A server's drives lift out from above. Between the first two rows lies a cross gap that guides cooling air, and its top must be closed on the left and right halves of the chassis.

For the right half, from the midpoint between the two supporting flanges' holes (x outward, y rearward, mm):

- Supporting flanges at each end, tops level, with 3.1 mm holes at x = ±86, y = 0.
- The walls beside the gap have their near faces at y = -13.9 and y = 11.6. Drives pass just beyond them, so nothing may overhang.
- An air baffle hangs from the part by holes at (-65.3, -1.3) and (65.3, -0.7).
- The rack's cover passes 3 mm above the flanges.
- The left half is the mirror image. 4,000 a year in all.

Only 3 mm of height is free and the supports are level, so a flat plate does the job: 1 mm galvanised steel, laser-cut. With a 0.5 mm rivet head it takes half the height.

It is 184 mm long, 6 mm past each end hole. Its 24.6 mm width leaves 0.6 mm to the front wall and 0.3 mm to the rear one, so little air escapes and no edge stands in a drive's way. The corners are rounded by 1 mm.

The baffle's two holes are not symmetrical, which would normally call for left and right versions. Because the plate has no bends or countersinks, turning it over gives the mirror image, and one part covers both halves.

The model, in CadQuery:

```python
"""Gap cover."""

import cadquery as cq

T = 1
RIVET_HOLE = 3.1
SIDES = (1, -1)
STRIP_RIVET = 86
BAFFLE_ANGLE, BAFFLE_TAB = 6, (65, 6.5)

BAFFLE_RIVETS = [
    (
        cq.Location((0, -1, 0), (0, 0, 1), BAFFLE_ANGLE)
        * cq.Location((-s * BAFFLE_TAB[0], s * BAFFLE_TAB[1], 0))
    ).toTuple()[0][:2]
    for s in SIDES
]

cover = (
    cq.Workplane("XY")
    .box(2 * STRIP_RIVET + 12, 24.6, T)
    .translate((0, -1, 0))
    .edges("|Z")
    .fillet(1)
    .faces(">Z")
    .workplane(origin=(0, 0, 0))
    .pushPoints([(-STRIP_RIVET, 0), (STRIP_RIVET, 0)] + BAFFLE_RIVETS)
    .hole(RIVET_HOLE)
)

result = cover
```
